On a bench shear, a vertical screwed rod presses on the stock so that it cannot tip up. This part holds the rod out from the frame.

Datum: the frame plate's face.

- Frame plate: 23.5 mm thick, with an 18 H7 hole; the back is accessible.
- Rod: M10 x 1.5, vertical, its axis 52 mm out from the face and crossing the hole's axis.
- Moving blade: its back comes within 37 mm of the hole's axis, below.

The stock pushes the rod up with 1.8 kN, as far as 60 mm out from the face. The rod is turned by hand, and its setting must survive the knocks of cutting. The part must not rotate in the frame. It works among oil and swarf; 2,000 are needed each year.

A bar sticking out of the plate is enough: 1.8 kN at 60 mm is 108 N m, and a 24 mm hexagon sees about 65 MPa. The 18 mm shank behind it would see about 190 if it took all the bending. Hexagon bar also gives a flat for drilling the rod's hole and a grip for a spanner. I turn it from C45.

The hexagon is 65 mm long. Its end face seats on the frame plate. Behind it, a shank 0.05 mm under 18 mm fits the hole for 22.5 mm, 1 mm less than the plate, so that an M16 nut and washer pull the face tight. That clamping stops rotation. A 3 mm relief precedes the thread.

The M10 cross hole at 52 mm has 24 mm of thread, more than twice the rod's diameter. From the outer end an M8 hole runs in to meet it. A nylon-tipped set screw there drags on the rod, which keeps the setting and still lets the hand turn it.

CAD program (CadQuery, mm):

```python
"""Hold-down carrier. The frame plate's face is z = 0, z points out from it, and the vertical rod runs along y."""

from math import cos, radians, tan
import cadquery as cq

CHEEK_PLATE = 25
SKIM = 1.5  # milled off the frame plate's face after welding
PLAY = 0.05
SEAT_D = 18
STUD_THREAD = (16, 2, 22, 13)
RELIEF_W, LEAD_IN = 3, 0.3
THREAD_CHAMFER = 1.5
CARRIER_AF, HOLD_Y = 24, 52
HOLD_D = 10
DRAG_D = 8
DRAG_L = 8
CHEEK_T = CHEEK_PLATE - SKIM
CARRIER_L = HOLD_Y + HOLD_D / 2 + DRAG_L
SEAT_L = CHEEK_T - 1


def shank(d, step, thread):
    """A fitted step, a relief and a thread, downward from z = 0."""
    size, _, length, relief_d = thread
    return (
        cq.Workplane("XY")
        .circle(d / 2)
        .extrude(-step)
        .faces("<Z")
        .edges()
        .chamfer(LEAD_IN)
        .faces("<Z")
        .workplane()
        .circle(relief_d / 2)
        .extrude(RELIEF_W)
        .faces("<Z")
        .workplane()
        .circle(size / 2)
        .extrude(length - RELIEF_W)
        .faces("<Z")
        .edges()
        .chamfer(THREAD_CHAMFER)
    )


def hexagon(flats, height):
    """A bolt head, its top corners turned off at 30 degrees."""
    rim = flats * 0.6
    drop = (rim - flats / 2) * tan(radians(30))
    turned = (
        cq.Workplane("XZ")
        .polyline([(0, 0), (rim, 0), (rim, height - drop), (flats / 2, height), (0, height)])
        .close()
        .revolve(360, (0, 0, 0), (0, 1, 0))
    )
    return (
        cq.Workplane("XY")
        .polygon(6, flats / cos(radians(30)))
        .extrude(height)
        .intersect(turned)
    )


hold_hole = (
    cq.Workplane("XZ", origin=(0, 0, HOLD_Y))
    .circle(HOLD_D / 2)
    .extrude(CARRIER_AF, both=True)
)

carrier = (
    hexagon(CARRIER_AF, CARRIER_L)
    .union(shank(SEAT_D - PLAY, SEAT_L, STUD_THREAD))
    .cut(hold_hole)
    .faces(">Z")
    .workplane(origin=(0, 0, CARRIER_L))
    .hole(DRAG_D, CARRIER_L - HOLD_Y)
)

result = carrier
```
